- This piece closes the underside of a two-port module housing and latches both modules.
- Datum: x from the mouth, y from the middle, z from the board's top at x 43. The housing leans 1.5 degrees, mouth up, so room below grows forward.
- Modules slide on z 0.5, centred at y ±7.125. Each has a post underneath, 0.65 high and 2.6 wide, tapering backward over 2.65. Latched, its front face bears at x 2.25.
- Release at 5 N or less; hold a 90 N pull. An outside stop allows 1.04 mm of downward travel at x 3.0.
- Side walls: outer faces y ±14.375, with barbs 1.8 wide standing out 0.29, z 1.8 to 3.0, at x 7.5, 16.1, 22.3, 31.9.
- Board tails, 1.6 wide, pass at y -14.25 (x 16.9, 26.9), y +14.25 (x 11.9, 21.9, 31.9) and y 0 (x 11.9, 19.1, 33.3). Tabs of a 0.25 mm middle wall, 4.0 long together, pass at x 7.5.
- Connectors begin at x 38.4.
- 4,000 a year; contact springs are soldered on.

The latch has to be a spring, so the whole floor is 0.25 mm spring-temper phosphor bronze, made in a progressive die and nickel plated.

Each tongue is 5.5 mm wide and rooted at x 10.9, where its slits end. It rises 1 degree from x 10.5, so it must dip 0.65 + 0.14 = 0.79 mm to pass the post. That takes 3 x 110,000 x (5.5 x 0.25³/12) x 0.79/8.65³ = 2.9 N, with 435 MPa at the root. Its front edge slopes down 35 degrees to lead the post in. A slope of 25 degrees has no margin: its top ends at z 0.04, and the module's body, which goes in ahead of the post, presses it 0.19 mm lower, to z -0.15. The post's underside runs at that same height, so within ordinary tolerances the post can butt against it. At 35 degrees that edge lies at z -0.27 at rest and about -0.47 under the module, 0.32 mm below the post's underside. The window follows the post's taper.

Pressed hard to the stop, the root reaches about 660 MPa and may take a set. That needs a trial.

Skirts outside the side walls carry windows for the barbs, and slots let the tails and tabs through. The floor ends at x 35, clear of the connectors.

Under the 90 N pull I estimate yielding from about 46 N, so the holding force is unproven.

CAD program (CadQuery, mm):

```python
"""Cage floor."""

from math import radians, tan
import cadquery as cq

STRIP = 0.25
PORT_W = 14
STANDOFF = 0.25
PORT_PITCH = PORT_W + STRIP
INSIDE = PORT_PITCH - STRIP / 2
SIDE_TAILS = {-1: (16.9, 26.9, 36.9, 46.9), 1: (11.9, 21.9, 31.9, 41.9)}
DIVIDER_TAILS = (11.9, 19.1, 33.3, 40.5)
FOLD_TAB_W = 1.8
FOLD_TAB_GAP = 0.4
FOLD_SLOT_L, SLOT_W = 2 * FOLD_TAB_W + FOLD_TAB_GAP + 0.1, 0.35
FLOOR_TAB = 7.5  # the middle wall's two tabs pass here and are folded under the floor
FLOOR_L, SKIRT_X, SKIRT_H, SKIRT_R, TAIL_GAP, TAIL_WAY_Z = 35, (5.5, 34), 4, 0.5, 2, 1.1
BARBS = (7.5, 16.1, 22.3, 31.9)
CATCH_W, CATCH_Z = 1.9, (1.6, 3.05)
LATCH_W = 5.5
LATCH_ROOT = 10.5
LATCH_SLIT = 0.4
LATCH_RISE = 1
LATCH_KNEE = 1.4
LATCH_LEAD = 35  # at 25 the module's post can butt against the front edge
LATCH_WINDOW = [(2.25, -1.5), (3.2, -1.5), (5.4, -0.4), (5.4, 0.4), (3.2, 1.5), (2.25, 1.5)]


def bent(section, points, t, r):
    """Section of a strip of thickness t along a middle line, with inside bend radius r."""
    points = [cq.Vector(*p) for p in points]
    way = (points[1] - points[0]).normalized()
    section = section.moveTo(points[0].x - way.y * t / 2, points[0].y + way.x * t / 2)
    # up the left side of the line, then back along the other
    for path in (points, points[::-1]):
        ways = [(b - a).normalized() for a, b in zip(path, path[1:])]
        normals = [cq.Vector(-w.y, w.x) for w in ways]
        for corner, n1, n2 in zip(path[1:-1], normals, normals[1:]):
            turn = 1 if n1.cross(n2).z > 0 else -1
            middle = (n1 + n2).normalized()
            centre = corner + middle * (turn * (r + t / 2) / middle.dot(n1))
            reach = -turn * (r if turn > 0 else r + t)
            start = centre + n1 * reach
            section = section.lineTo(start.x, start.y).threePointArc(centre + middle * reach, centre + n2 * reach)
        left, right = path[-1] + normals[-1] * (t / 2), path[-1] - normals[-1] * (t / 2)
        section = section.lineTo(left.x, left.y).lineTo(right.x, right.y)
    return section.close()


def floor_slots():
    """Ways through the floor for the divider's tails and tabs: x, length, width."""
    return [(x, TAIL_GAP, 2 * STRIP) for x in DIVIDER_TAILS if x < FLOOR_L] + [(FLOOR_TAB, FOLD_SLOT_L, SLOT_W)]


level, skirt = STANDOFF + STRIP / 2, PORT_PITCH + STRIP
knee = level + (LATCH_ROOT - LATCH_KNEE) * tan(radians(LATCH_RISE))

floor = cq.Workplane("XY", origin=(0, 0, STANDOFF)).box(FLOOR_L, 2 * INSIDE, STRIP, centered=(False, True, False))
floor = floor.cut(  # reliefs beside the skirts' bends
    cq.Workplane("XY")
    .pushPoints([(sum(SKIRT_X) / 2, side * INSIDE) for side in (-1, 1)])
    .box(SKIRT_X[1] - SKIRT_X[0] + 2 * SKIRT_R, 2 * SKIRT_R, 2)
)
floor = floor.union(
    bent(
        cq.Workplane("YZ", origin=(SKIRT_X[0], 0, 0)),
        [(-skirt, SKIRT_H), (-skirt, level), (skirt, level), (skirt, SKIRT_H)],
        STRIP,
        SKIRT_R,
    ).extrude(SKIRT_X[1] - SKIRT_X[0])
)

# ways for tails and tabs, windows for the shell's barbs
floor = floor.cut(
    cq.Workplane("XY")
    .pushPoints([(x, side * skirt) for side, xs in SIDE_TAILS.items() for x in xs if x < FLOOR_L])
    .box(TAIL_GAP, 2 * (skirt - INSIDE + SKIRT_R), 2 * TAIL_WAY_Z)
)
for x, length, width in floor_slots():
    floor = floor.cut(cq.Workplane("XY", origin=(x, 0, level)).box(length, width, 1))
floor = floor.cut(
    cq.Workplane("XY", origin=(0, 0, sum(CATCH_Z) / 2))
    .pushPoints([(x, 0) for x in BARBS])
    .box(CATCH_W, 3 * skirt, CATCH_Z[1] - CATCH_Z[0])
)

# a latch tongue in each port
for y in (-PORT_PITCH / 2, PORT_PITCH / 2):
    slit = cq.Workplane("XY", origin=(0, y, level)).box(
        2 * (LATCH_ROOT + LATCH_SLIT), LATCH_W + 2 * LATCH_SLIT, 1
    )
    tongue = bent(
        cq.Workplane("XZ", origin=(0, y, 0)),
        [
            (0.1, knee - (LATCH_KNEE - 0.1) * tan(radians(LATCH_LEAD))),
            (LATCH_KNEE, knee),
            (LATCH_ROOT, level),
            (LATCH_ROOT + 1, level),
        ],
        STRIP,
        SKIRT_R,
    ).extrude(LATCH_W / 2, both=True)
    window = cq.Workplane("XY", origin=(0, y, 0)).polyline(LATCH_WINDOW).close().extrude(2)
    floor = floor.cut(slit).union(tongue).cut(window)

result = floor
```
